Two of these lie side by side in a sliding carrier and close the gap between two fixed contacts. Each carries 80 A. Yearly need: 320,000.

Height 0 is the top of the spring that pushes the part up; lengths run both ways from the spring's axis.

- Spring: 4 mm outside diameter, 28 N with the contacts shut.
- Carrier: 4.5 mm each way. Its iron yoke stops the part at height 6 mm when the contacts are open. The yoke's slot is 8.6 mm wide for the pair.
- Contact tips: 4 x 4 x 0.8 mm, centred 7 mm each way, undersides at height 9 mm. They meet the fixed contacts, between which the carrier passes.
- Arc plates: begin 12 mm each way.

The carrier moves on by 1.8 mm after the tips touch. The part must then tilt and slide freely. Keep it below 4 A/mm².

The carrier's head passes between the fixed contacts, so the bridge has to run under the yoke and rise on both sides of it. That gives a flat U, blanked from 4 mm copper strip with no bends. Copper ETP serves because a separate spring gives the force. Silver plating follows once the tips are brazed on.

Two bridges of 4 mm leave 0.6 mm in the yoke's 8.6 mm slot, so each can settle on its own contacts.

- **Middle:** 6 x 4 = 24 mm², or 80 / 24 = 3.3 A/mm².
- **Horns:** 5.3 x 4 = 21 mm², or 3.8 A/mm², over the lower 2 mm of their height. The 1 mm round at the outer corner then narrows them to 4.3 x 4 = 17 mm², or 4.7 A/mm², under the tip, so the last 0.3 mm is over the limit. A smaller round would not cure this, as the current enters through the tip's 4 x 4 = 16 mm², at 5 A/mm²; only larger tips, here and on the fixed contacts, would. The brief sets the tips, so the need is missed here and the lead engineer has to choose: accept these 0.3 mm, or lengthen all the tips to 5.2 mm and centre them 7.6 mm each way, clear of the carrier. That gives 5.2 x 4 = 20.8 mm², or 3.8 A/mm², but takes 30% more silver and a bridge 21 mm long with rounds of 0.3 mm, 1.5 mm from the arc plates. It also takes a tighter bend in one of the fixed contacts, whose flat ends 9 mm from the spring's axis and would have to reach 7.6 + 2.6 = 10.2 mm. Even at 16 mm² these 0.3 mm make only 80² x 0.0000175 x 0.3 / 16 = 0.002 W, so the part is drawn for the first choice, and its 1 mm round also spares the blanking die a sharp corner.

The horns stand 9.4 mm apart, 0.2 mm clear of the carrier on each side. The length of 20 mm leaves 2 mm to the arc plates. A notch below, 4.4 mm wide and 0.6 mm deep, keeps the 4 mm spring in the middle.

The part in build123d (millimetres):

```python
"""Bridge. Its horns carry the tips and straddle the yoke; the notch below seats its spring."""

from build123d import *

BRIDGE_L = 20
BRIDGE_H = 6
BRIDGE_T = 4
BRIDGE_RISE = 3
CARRIER_T = 9
CONTACT_COIL_D = 4


def span(x0, x1, y0, y1, mode=Mode.ADD):
    """A rectangle between four sizes."""
    Polygon((x0, y0), (x1, y0), (x1, y1), (x0, y1), align=None, mode=mode)


with BuildPart() as bridge:
    with BuildSketch():
        span(-BRIDGE_L / 2, BRIDGE_L / 2, -0.6, BRIDGE_H + BRIDGE_RISE)
        fillet(vertices().group_by(Axis.Y)[0], 2)
        fillet(vertices().group_by(Axis.Y)[-1], 1)
        span(-CARRIER_T / 2 - 0.2, CARRIER_T / 2 + 0.2, BRIDGE_H, 2 * BRIDGE_H, Mode.SUBTRACT)
        span(-CONTACT_COIL_D / 2 - 0.2, CONTACT_COIL_D / 2 + 0.2, -1, 0, Mode.SUBTRACT)
    extrude(amount=BRIDGE_T / 2, both=True)

result = bridge.part
```
